Installers press this button to check that a breaker trips. Depths are in mm below the front of the breaker's cover.

- The cover has a bore 6.3 wide at the front and 6.2 at its step, 5.5 deep. A hole continues to depth 12.5, widening from 4.2 to 4.35.
- Below it lies the trip bar, at depth 17.2, 8 to the side of its own pivot. Pushing it down by an estimated 0.8 releases the breaker.
- At rest the button must not touch the bar, or stand out where it could be knocked.
- The push must end on the cover, not on the bar. The sprung bar returns the button.
- It is fitted from the front after the cover is closed, and must not fall out.
- Fingers must not reach live parts behind it.
- 50,000 a year, in a flame-retardant material.

The button goes in from outside, so it holds itself by a snap. Injection moulding makes head, stem and barbs in one piece.

The head is 6 mm wide and 4 mm high. Flush with the front, it has 1.5 mm to travel before the bore's step stops it. The stem ends 0.3 mm above the trip bar, so a full push moves the bar 1.2 mm, against about 0.8 mm needed.

The stem is 4 mm thick with a 1.8 mm slit, which makes two legs. Their barbs measure 4.8 mm across and catch behind the hole by 0.2 mm a side. On the way through, each leg must give 0.37 mm, as the corners of the barbs meet the round hole first. The leg is rounded outside, and its outer face lies 0.65 mm from the neutral axis. Over the 8 mm from the slit's end to the barb, this strains it by about 3 × 0.65 × 0.37 / 8² = 1.1 %, less than the 1.5 % or so that dry glass-filled polyamide should stand once.

Below the cover the legs are flattened to 2.6 mm, so the barbs stand out only where the legs bend.

The slit must also leave room for the legs' ends. These lie 4.4 mm beyond the barbs and move 0.37 × (1 + 1.5 × 4.4 / 8) = 0.68 mm each, of the 0.9 mm free. With a 1.4 mm slit and barbs 5.1 mm across, the legs might crack in fitting: each would have to give 0.54 mm, at a strain of about 1.9 %, and its end 0.99 mm, but the ends would meet after 0.7 mm.

The part in OpenSCAD (millimetres):

```openscad
// Test button. Its head is flush with the front of the cover at z = 0; the slit stem snaps through the cover, and the trip bar pushes it back.

$fn = 96;

WALL = 2.5;
SHOULDER = 84;
NOSE = 94;
ROOF = SHOULDER - WALL;
TRIP_BAR_AT = [-42, 75.1];
NOSE_SECTION = [4, 3.4];
BUTTON_HEAD = [6, 4];
BUTTON_D = 4;
BUTTON_GAP = 0.3;
eps = 0.01;

stem = BUTTON_D / 2;
barb = ROOF - NOSE;
tip = TRIP_BAR_AT.y + NOSE_SECTION[1] / 2 + BUTTON_GAP - NOSE;

module slot(length, width) {
    hull()
        for (way = [-1, 1])
            translate([0, way * (length - width) / 2])
                circle(d = width);
}

module button() {
    difference() {
        rotate_extrude()
            polygon([
                [0, 0], [0, tip], [1.4, tip], [stem + 0.4, barb - 0.6], [stem + 0.4, barb], [stem, barb],
                [stem, -BUTTON_HEAD[1]], [BUTTON_HEAD[0] / 2, -BUTTON_HEAD[1]], [BUTTON_HEAD[0] / 2, 0]
            ]);

        rotate([90, 0, 0])
            linear_extrude(2 * BUTTON_D, center = true)
                translate([0, tip])
                    slot(2 * (-tip - BUTTON_HEAD[1] - 0.5), 1.8);  // the legs' ends stay apart while the barbs pass

        for (way = [-1, 1])  // the barbs stand out only where the legs give
            translate([-BUTTON_D, way * (stem + 0.3) - 1, barb])
                mirror([0, 0, 1])
                    cube([2 * BUTTON_D, 2, barb - tip + eps]);
    }
}

button();
```
